- In a pneumatic cylinder's end cap, this part traps air ahead of the arriving piston and is also its end stop.
- Datum: seat floor, z = 0, toward the piston. The seat is 29.4 mm across and 5 mm deep, with a 30.1 mm groove from z = 2.5 to 4. The seat's rim is 31.2 mm across; the cylinder bore beyond is 32 mm.
- The piston's flat face must stop at z = 7, with 965 N.
- A boss on the piston, 15.4 mm at its nose and 15.9 mm at its foot, passes through along the axis.
- Trapped air, up to 25 bar, may leave only by a 3.6 mm duct in the floor at x 5.7, y 10.8 (62 degrees).
- Air coming back from the cap must pass freely to the piston; it pushes the part outward with about 65 N.
- The floor is only the ends of ribs in a 28.8 mm cavity: ribs 2.2 mm wide, reaching in to 17.4 mm across, every 45 degrees from 135 to 360, and a round one of 6.6 mm about the duct. Between them it is open, widest from 62 to 135, where the cap's port enters.
- -20 to +80 °C; 40,000 a year.

Sealing, stopping and snapping in all need an elastic material, so one TPU moulding does the three.

The lip has a 15.3 mm bore at its edge, tight even on the boss's 15.4 mm end. It points at the piston: trapped air presses it shut, and returning air lifts it. It thins from 0.85 mm at the root, which resists turning inside out, to 0.7 mm at the edge. The heel's 17.4 mm bore stays clear of the boss.

The flange is 2 mm thick and 31.2 mm across. Ribs and rim bear it from behind on about 150 mm², so 965 N gives 6.4 MPa. Four notches let air under the resting piston.

A square-backed barb of 30.7 mm hooks into the groove and seals on its floor with 0.3 mm of squeeze.

A 3.9 mm nipple plugs into the duct, carries the air through a 1.8 mm hole and sets the angle. Six pockets core out the back between the ribs; over the wide gap it stays solid.

CAD program (CadQuery, mm):

```python
"""Cushion seal."""

import math
import cadquery as cq

ribs, rib_pitch, rib_from = 6, 45, 135                        # they bear the cushion seal, and leave the port's way free
seat_d = 29.4
seat_depth = 5
seat_groove_d, seat_groove_at, seat_groove_w = 30.1, 2.5, 1.5 # for the seal's barb
needle_x = 5.7
duct_d = 3.6
duct_y = 10.8
cushion_lip_d, cushion_lip_at = 15.3, 4.7                     # it lifts off the boss to let the supply in
cushion_lip_root, cushion_lip_wall = 0.85, 0.6                # stout at the root, so that the trapped air can't turn it inside out
heel_bore, heel, pocket_d = 17.4, 2, 19.8                     # pressed in, the heel stays 0.5 clear of the boss
bead_squeeze, bead_width, bead_lead, bead_play = 0.3, 0.7, 1.2, 0.1              # a barb round it seals on the groove's floor, and hooks behind its wall
buffer, buffer_d, buffer_bore = 2, 31.2, 20.6                 # ribs and spigot bear it
nipple_press, nipple_length, bypass_d = 0.3, 2.2, 1.8         # a hollow nipple plugs into the cap's duct, leads the cushion's air to it, and clocks the seal
seal_pocket_size, seal_pocket_depth = (7, 2), 4.4             # core its back out between the cap's ribs; it is solid over the wide gap at the port
air_notches, air_notch_w, air_notch_depth = 4, 3, 0.8         # let air under the resting piston


def round_piece(points, origin=(0, 0, 0)):
    """A round piece about the vertical through origin, from the (diameter, z) corners of its half section."""
    return (
        cq.Workplane("XZ", origin=origin)
        .polyline([(d / 2, z) for d, z in points])
        .close()
        .revolve(360, (0, 0, 0), (0, 1, 0))
    )


duct_angle = math.degrees(math.atan2(duct_y, needle_x))


def cushion_seal_outline():
    """z = 0 on the floor of its seat. The long, thin lip points at the piston: trapped air presses it shut, and supply air lifts it."""
    top, tip, hook = seat_depth + buffer, cushion_lip_at + 0.5, seat_groove_at + seat_groove_w - bead_play
    body_d, bead_d = seat_d - 0.1, seat_groove_d + 2 * bead_squeeze
    return [(heel_bore + 0.6, 0), (seat_d - 0.6, 0), (body_d, 0.6),
            (body_d, hook - bead_width - bead_lead), (bead_d, hook - bead_width), (bead_d, hook), (body_d, hook), (body_d, seat_depth),
            (buffer_d, seat_depth), (buffer_d - 0.2, top), (buffer_bore, top), (pocket_d, heel), (heel_bore + 2 * cushion_lip_root - 0.2, heel),
            (cushion_lip_d + 2 * cushion_lip_wall - 0.2, tip), (cushion_lip_d + 0.3, tip), (cushion_lip_d, cushion_lip_at), (heel_bore, heel - 0.3)]


top, plug = seat_depth + buffer, duct_d + nipple_press
nipple = round_piece(
    [(0, 0), (plug, 0), (plug - 0.1, 0.6 - nipple_length), (plug - 0.8, -nipple_length), (0, -nipple_length)],
    origin=(needle_x, duct_y, 0),
)
bypass = (
    cq.Workplane("XY", origin=(needle_x, duct_y, -nipple_length))
    .circle(bypass_d / 2)
    .extrude(nipple_length + top)
)
pockets = (
    cq.Workplane("XY")
    .polarArray((pocket_d + seat_d) / 4, rib_from + rib_pitch / 2, rib_pitch, ribs, fill=False)
    .slot2D(*seal_pocket_size, angle=90)
    .extrude(seal_pocket_depth, taper=1)
)
notches = (
    cq.Workplane("XY", origin=(0, 0, top))
    .polarArray((pocket_d + buffer_d) / 4, duct_angle, 360, air_notches)
    .box((buffer_d - pocket_d) / 2 + 2, air_notch_w, 2 * air_notch_depth)
)

result = (
    round_piece(cushion_seal_outline())
    .union(nipple)
    .cut(bypass)
    .cut(pockets)
    .cut(notches)
)
```
